We need the side cover for a driven wheel with its motor in the hub. It turns with the wheel and carries it on a fixed axle; one design should serve both sides. Distances run outward from the middle of the tread.

- Rotor ring: bore 126, outside 144, end face at 18.5, six M4 threads on a 135 circle.
- Ball bearing 15 × 32 × 9, from 11 to 20.
- Shaft seal or end cap 25 × 5, outer face at 26.5.
- On one side a magnetic ring 58 × 40 × 2.5 must run true, its back at 17.5.

Inside, windings reach 15 between radii 40 and 55, and a fixed sensor starts at radius 21.5. Outside, the suspension arm runs at 34.5. One bearing sees up to 700 N radially and 165 N along the axle. Floors are wet with disinfectant. 4,000 a year.

Bearing, rotor and magnetic ring must share one axis, so everything that centres them is turned in a single chucking. At 4,000 a year a forging die pays: it gives the dished form in 6061-T6 and leaves stock only where the lathe cuts.

A spigot of 125.96 mm, 2 mm long, centres the cover in the rotor's 126 bore, and six 4.5 mm holes take the screws. The bearing's outer ring turns under a load that stands still, so it would creep in a loose seat; the seat is 31.98 mm, a tight fit. A shoulder at 20 takes the axial load. At 700 N the seat sees 700 / (32 × 9) = 2.4 MPa.

The outside of the bearing's boss is turned to 39.94 mm and serves as pilot for the magnetic ring, with 4 mm of wall left round the bearing. The disc is 4 mm thick. A short outer boss holds the 25 mm seal or cap. Metal on metal alone, the flange would let disinfectant creep past the spigot, which has 0.04 mm of play in the rotor's bore, to the windings. So a thin, unbroken bead of neutral-cure silicone goes on the 2.3 mm of flange between spigot and screw holes. The cover is screwed down while the bead is wet, so that it squeezes out and the flange still seats on the ring. Whoever opens the hub cleans both faces and lays a new bead.

The part in OpenSCAD (millimetres):

```openscad
// Hub cover.

$fn = 240;

CLEAR_M4 = 4.5;  // clearance holes
WHEEL_W = 45;
RIM_D = 144;
RIM_BORE = 126;
RIM_W = 37;
RIM_SCREWS = 6;
RIM_CIRCLE = 135;
BEARING_W = 9;
BEARING_Z = 11;
BEARING_SEAT = 31.98;
SEAL_D = 25;
HUB_END = 26.5;
HUB_BOSS = 40;
HUB_SPIGOT = 2;  // the flange round it gets a bead of silicone, inside the screw holes, when the cover is fitted
ENCODER_RING = [58, 40, 2.5];
ENCODER_PAD = RIM_W / 2 - 1;  // the hub cover's turned face under the encoder's ring

face = RIM_W / 2;
back = WHEEL_W / 2;
eps = 0.1;

function xy(p) = [p[0], p[1]];
function unit(v) = v / norm(v);

// The arc that rounds corner p, between its neighbours a and b.
function arc(a, p, b, radius, steps = 12) =
    let (
        u = unit(a - p),
        v = unit(b - p),
        half = acos(u * v) / 2,
        centre = p + unit(u + v) * radius / sin(half),
        start = p + u * radius / tan(half) - centre,
        from = atan2(start[1], start[0]),
        sweep = sign(cross(-u, v)) * (180 - 2 * half)
    )
    [for (k = [0:steps]) centre + radius * [cos(from + sweep * k / steps), sin(from + sweep * k / steps)]];

// A polygon; a third number rounds that corner.
module shape(points) {
    n = len(points);
    polygon([
        for (i = [0:n - 1])
            let (p = points[i])
            each len(p) > 2
                ? arc(xy(points[(i + n - 1) % n]), xy(p), xy(points[(i + 1) % n]), p[2])
                : [p]
    ]);
}

// The cover's section.
module hub_profile() {
    spigot = RIM_BORE / 2 - 0.02;
    tip = RIM_W / 2 - HUB_SPIGOT;
    edge = RIM_D / 2 - 0.3;
    seat = BEARING_SEAT / 2;
    bore = SEAL_D / 2;
    floor_z = BEARING_Z + BEARING_W;
    pad = ENCODER_RING[0] / 2 + 1;
    pilot = ENCODER_RING[1] / 2 - 0.03;

    shape([
        [bore, HUB_END - 0.5],
        [bore + 0.5, HUB_END],
        [HUB_BOSS / 2 - 3, HUB_END, 1.5],
        [HUB_BOSS / 2 - 1, back, 3],
        [edge - 0.25, back, 1.5],
        [edge, face],
        [spigot, face],
        [spigot, tip + 0.5],
        [spigot - 0.5, tip],
        [RIM_BORE / 2 - 3, tip, 0.5],
        [RIM_BORE / 2 - 4.5, face, 2],
        [pad + 2, face, 2],
        [pad, ENCODER_PAD],
        [pilot, ENCODER_PAD],
        [pilot, BEARING_Z + 0.5],
        [pilot - 0.5, BEARING_Z],
        [seat + 0.5, BEARING_Z],
        [seat, BEARING_Z + 0.5],
        [seat, floor_z],
        [bore, floor_z]
    ]);
}

module rim_holes() {
    for (k = [0:RIM_SCREWS - 1])
        rotate([0, 0, 360 * k / RIM_SCREWS])
            translate([RIM_CIRCLE / 2, 0, face - eps])
                cylinder(d = CLEAR_M4, h = back - face + 2 * eps, $fn = 96);
}

difference() {
    rotate_extrude() hub_profile();
    rim_holes();
}
```
